An RJ45 wall jack needs a body, 1 million a year, in flame class V0. With x back and z up from the centre of its 14.5 x 16 mm face, it must snap from behind, without tools, into a 14.8 x 19.3 hole in a 1.6 panel, guide an 11.68 x 6.6 plug over a floor at z -2.7, and hold its latch at x 2.4, behind slots 6.3 and 4.06 wide, against 50 N. From the rear come a 12.2 wide carrier (x 9.7 to 17, z -7 to 4, tongue to x 5.6), a 13.6 wide board (front at x 17, z -6.9 to 9.8) and a 13.8 wide block, whose 3 high barbs catch at x 19.3; the tips of eight 0.45 wide springs at 1.02 pitch press up at z -3.1, x 2.0 to 2.9, and sink under a plug.

The body is moulded in V0 polycarbonate, which can bend as a latch, so no metal clip is needed. The mould opens along the plug's axis, and four slides form ramp, hook, lugs and windows.

A fixed ramp 1.5 high hooks over the panel's top edge. Below, a latch 1.2 thick at its root reaches 11.9 forward to a hook 1.0 high. It stands 0.3 beyond the hole's edge, which keeps the ramp up. Four lugs take the plug's pull on the panel's back.

The cavity is 11.9 x 6.8 at its stop wall and opens toward the face by 0.5 degrees of draft. Behind the latch slots the rear core reaches forward to x 2.4, so the catches need no slide.

Each spring tip rests under a lip 0.8 long, in its own slot, and the teeth between the slots are 0.4 thick. Longer teeth this thin would be hard to fill. The cheeks are 1.1 thick and spring over the barbs, which land in windows 4.0 high.

The part in CadQuery (millimetres):

```python
"""Housing."""

from math import cos, radians, sin, tan
import cadquery as cq

DRAFT = 0.5
SLOPE = tan(radians(DRAFT))
PLAY = 0.1
EDGE_R, CORNER_R = 0.2, 0.4
FACE_W, FACE_H, NOSE_L = 14.5, 16.0, 10.3
PANEL_FRONT, PANEL_BACK = 7.3, 9.1
RAMP_W, RAMP_FOOT, RAMP_H, LAND = 11.6, 5.3, 1.5, 0.3
LUG_H, LUG_Z = 1.2, (5.6, -7.4)
LATCH_W, LATCH_T, LATCH_KNEE, KNEE_R = 11.6, 1.2, 6.5, 2.0
LATCH_SPAN, HOOK_H = 19.6, 1.0  # from the nose's top to the free arm, so that the hole preloads it by 0.3
LATCH_TIP, TIP_Z, TIP_T, HOOK_KNEE = 4.7, -10.2, 0.2, 5.5  # the hook's ramp starts above the edge of the tilted hole, and flattens at its knee
LATCH_ROOT, ROOT_R, LATCH_BAY_W = 19.2, 0.5, 12.8  # the latch runs on between the feet
LENGTH, REAR_W, REAR_H, WALL = 20.4, 16.2, 22.4, 1.1
ROOF_KNEE, ROOF_W, ROOF_STEP, FOOT_X = 15.2, 12.4, 0.15, 14.3
LABEL_W, LABEL_Z, LABEL_DEPTH = 12.2, -7.1, 0.4
WINDOW_X, WINDOW_L, WINDOW_H = 17.2, 2.1, 4.0
CAVITY_W, CAVITY_H, FLOOR_Z = 11.9, 6.8, -2.7  # at the stop; the draft opens it toward the face
CATCH_X, CATCH_W, CATCH_TOP, PITCH = 2.4, 6.3, 5.7, 1.02
NOTCH_W, NOTCH_TOP, NOTCH_L = 4.06, 7.3, 0.8  # the narrow notch has its full height at the face only, so that the roof fills
SLOT_W, SPARE_X, SPARE_DEPTH = 0.62, 2.7, 0.3  # the comb in the floor: eight slots guide the springs, and a spare one lies on each side
LIP_Z, LIP_L = -3.1, 0.8  # each nose presses up on a lip at the front of its slot
WELL_X = 5.0  # the teeth are no longer than the lips, so that they fill, and an open well follows
KNEE_Z, RAKE = -4.2, 10  # they follow the tips' path down to the bottom wall, so that a pressed tip stays 0.5 or more between them
FLARE_L, FLARE = 0.3, 22  # they are pointed where the tips enter
STOP_X, STOP_BACK, STOP_Z = 8.5, 9.7, -0.4  # the wall that stops the plug
SILL = LABEL_DEPTH + WALL
POCKET_W, POCKET_TOP = REAR_W - 2 * WALL, 10.0
THROAT_W, THROAT_TOP, SEAT_TOP, SEAT_Z = 12.4, 7.0, -3.7, -7.1
CHANNEL_W, CHANNEL_Z, CORING, SIDE_CORING = 6.7, 1.8, 2.0, 1.0
LEDGE_Z, LEDGE_W, ROOF_T = 7.4, 1.1, 1.5
BOARD_X = 17.0
SPRING_T = 0.35
CROWN_R = 2.0
CROWN_Z = -1.0
FORMS = {  # crown; slopes of nose, arm and leg; foot of the leg; row of the tail. 3 and 5 rise clear of 4 and 6, which offsets crosstalk
    "high": (7.0, 28, 28, 71, 12.5, 0.6),
    "low": (6.9, 32, 39, 60, 12.6, -1.8),
    "long": (6.8, 26, 15, 58, 10.4, 3.0),
}
PINS = {"high": (1, 7), "low": (2, 4, 6, 8), "long": (3, 5)}
PIN_Y = {pin: (pin - 4.5) * PITCH for pin in range(1, 9)}
TOP, RIDGE, UNDER = FACE_H / 2, REAR_H / 2, -REAR_H / 2
LIFT = LATCH_SPAN + HOOK_H - TOP  # the hook's tip is lowest


def across(points, width):
    """A side profile (x, z), extruded evenly to both sides."""
    return cq.Workplane("XZ", origin=(0, width / 2, 0)).polyline(points).close().extrude(width)


def section(width, height, r):
    """A rectangle, with rounded corners if r is given."""
    sketch = cq.Sketch().rect(width, height)
    return sketch.vertices().fillet(r) if r else sketch


def along(x0, x1, width, z0, z1, ys=(0,), taper=DRAFT, r=0):
    """A rectangle at x0, one at each y, that narrows by its draft toward x1."""
    run, height = x1 - x0, z1 - z0
    inset = abs(run) * tan(radians(taper))
    near = section(width, height, r)
    prism = cq.Workplane()
    for y in ys:
        plane = cq.Workplane("YZ", origin=(x0, y, (z0 + z1) / 2))
        if taper:
            far = section(width - 2 * inset, height - 2 * inset, r and r - inset)
            bar = plane.placeSketch(near, far.moved(cq.Location(cq.Vector(0, 0, run)))).loft()
        else:
            bar = plane.placeSketch(near).extrude(run)
        prism = prism.union(bar)
    return prism


def underside(x):
    return -TOP - x * SLOPE


def seat_z(x):
    return SEAT_Z + (LENGTH - x) * SLOPE


def onward(point, slope, run):
    return point[0] + run, point[1] + run * tan(radians(slope))


def crown(form):
    """The corner of nose and arm, over the crown's arc."""
    x, nose, arm = FORMS[form][:3]
    reach, lean = CROWN_R / cos(radians(nose + arm) / 2), radians(nose - arm) / 2
    return x - reach * sin(lean), CROWN_Z - SPRING_T / 2 - CROWN_R + reach * cos(lean)


def lip_x(form):
    """Where the upper face of a spring's nose passes under its lip."""
    (x, z), slope = crown(form), radians(FORMS[form][1])
    return x - (z + SPRING_T / 2 / cos(slope) - LIP_Z) / tan(slope)


def plug_room():
    """What opens to the face: the cavity, the stepped latch notch and the label field."""
    grow = STOP_X * SLOPE
    return (
        along(0, STOP_X, CAVITY_W + 2 * grow, FLOOR_Z - grow, FLOOR_Z + CAVITY_H + grow)
        .union(along(0, CATCH_X, CATCH_W, 0, CATCH_TOP, taper=0))
        .union(across([(0, 0), (CATCH_X, 0), (CATCH_X, THROAT_TOP), (NOTCH_L, THROAT_TOP), (0, NOTCH_TOP)], NOTCH_W))
        .union(along(0, LABEL_DEPTH, LABEL_W, LABEL_Z, FLOOR_Z, taper=0))
    )


def raked(x, top, width):
    """A room in the comb, from the well forward to x. Its front is upright down to the knee, and raked below."""
    foot = x + (KNEE_Z - seat_z(x)) * tan(radians(RAKE))
    return across([(WELL_X, top + (WELL_X - x) * SLOPE), (x, top), (x, KNEE_Z), (foot, seat_z(foot)), (WELL_X, seat_z(WELL_X))], width)


def insert_room():
    """What opens to the rear: the board's pocket, the carrier's seat, the springs' slots and the room behind the catch."""
    ledge_y, spare_y = POCKET_W / 2, PIN_Y[8] + PITCH
    comb_x, mouth = lip_x("low"), SLOT_W + 2 * FLARE_L * tan(radians(FLARE))
    room = along(LENGTH, NOSE_L + WALL, POCKET_W, SEAT_Z, POCKET_TOP, r=CORNER_R)
    room = room.cut(across([(NOSE_L, TOP - ROOF_T), (ROOF_KNEE, RIDGE - ROOF_T), (ROOF_KNEE + ROOF_T, POCKET_TOP + PLAY), (NOSE_L, RIDGE)], REAR_W))
    # The board bears on a ledge in each upper corner, and below on the carrier; the side walls are free to spring over the barbs
    room = room.cut(along(BOARD_X, NOSE_L, 2 * LEDGE_W, LEDGE_Z, RIDGE, (-ledge_y, ledge_y), -DRAFT))
    for x, top in ((STOP_BACK, THROAT_TOP), (WELL_X, SEAT_TOP)):
        room = room.union(along(LENGTH, x, THROAT_W, SEAT_Z, top, r=CORNER_R))
    room = room.union(along(LENGTH, CATCH_X, CHANNEL_W, CHANNEL_Z, THROAT_TOP))
    for width, z0, z1 in ((CORING, THROAT_TOP - CORING, THROAT_TOP), (SIDE_CORING, SEAT_Z, SEAT_TOP)):
        room = room.union(along(LENGTH, SILL, width, z0, z1, ((width - THROAT_W) / 2, (THROAT_W - width) / 2), r=CORNER_R))
    # Well, and the comb's slots with their flared mouths and the pockets under their lips
    room = (
        room.union(along(STOP_BACK, WELL_X, 2 * spare_y + SLOT_W + PLAY, SEAT_TOP - WALL, STOP_Z))
        .union(along(WELL_X, SPARE_X, SLOT_W, FLOOR_Z - SPARE_DEPTH, FLOOR_Z + PLAY, (-spare_y, spare_y), 0))
        .union(raked(comb_x, FLOOR_Z, 7 * PITCH + mouth))
        .union(along(comb_x, comb_x - FLARE_L, mouth, KNEE_Z, LIP_Z, PIN_Y.values(), FLARE))
    )
    for form, pins in PINS.items():
        slot = raked(lip_x(form), FLOOR_Z, SLOT_W).union(raked(lip_x(form) - LIP_L, LIP_Z, SLOT_W))
        for pin in pins:
            room = room.union(slot.translate((0, PIN_Y[pin], 0)))
    return room


def latch_room():
    """The bay between the feet, in which the latch swings."""
    return along(LATCH_ROOT, 0, LATCH_BAY_W, -LIFT, underside(LATCH_ROOT), taper=-DRAFT)


def latch(width):
    """The cantilever under the nose, with its hook."""
    seat, back = TOP - LATCH_SPAN, UNDER + LATCH_T
    arm = across([(LATCH_TIP, TIP_Z), (LATCH_TIP, TIP_Z - TIP_T), (HOOK_KNEE, seat), (PANEL_FRONT - LAND, -LIFT), (PANEL_FRONT, -LIFT), (PANEL_FRONT, seat),
                  (LATCH_ROOT, UNDER), (LATCH_ROOT, back), onward((LATCH_ROOT, back), DRAFT, LATCH_KNEE - LATCH_ROOT)], width)
    return arm.edges("|Y").filter(lambda e: LATCH_TIP + PLAY < e.Center().x < LATCH_KNEE + PLAY).fillet(KNEE_R)


# Nose
housing = across([(0, TOP), (0, -TOP), (NOSE_L, underside(NOSE_L)), (NOSE_L, TOP)], FACE_W).edges("not >X").fillet(EDGE_R)

# Rear shell with its feet, and the roof that stands proud of its cheeks
shell = across([(NOSE_L, TOP - ROOF_STEP), (NOSE_L, underside(NOSE_L)), (FOOT_X, underside(FOOT_X)), (FOOT_X, UNDER),
                (LENGTH, UNDER), (LENGTH, RIDGE - ROOF_STEP), (ROOF_KNEE, RIDGE - ROOF_STEP)], REAR_W)
shell = shell.edges("|Y and <Z and >X").fillet(3 * EDGE_R)
housing = (
    housing.union(shell)
    .union(across([(NOSE_L, TOP), (NOSE_L, 0), (LENGTH, 0), (LENGTH, RIDGE), (ROOF_KNEE, RIDGE)], ROOF_W))
    .cut(latch_room())
)

# Fixed ramp and latch hook bear on the panel's front, the four lugs on its back
housing = (
    housing.union(across([(RAMP_FOOT, TOP), (PANEL_FRONT, TOP), (PANEL_FRONT, TOP + RAMP_H), (PANEL_FRONT - LAND, TOP + RAMP_H)], RAMP_W))
    .union(latch(LATCH_W))
    .edges(cq.selectors.NearestToPointSelector((LATCH_ROOT, 0, UNDER + LATCH_T)))
    .fillet(ROOT_R)
)
lug = cq.Workplane().box(2 * (NOSE_L - PANEL_BACK), REAR_W, LUG_H).edges("|Y").fillet(1.5 * EDGE_R)
for z in LUG_Z:
    housing = housing.union(lug.translate((NOSE_L, 0, z)))

# Rooms and the windows for the terminal block's barbs
window = cq.Workplane().box(WINDOW_L, REAR_W, WINDOW_H).edges("|Y").fillet(1.5 * EDGE_R)
housing = (
    housing.cut(plug_room())
    .cut(insert_room())
    .cut(window.translate((WINDOW_X + WINDOW_L / 2, 0, 0)))
)

result = housing
```
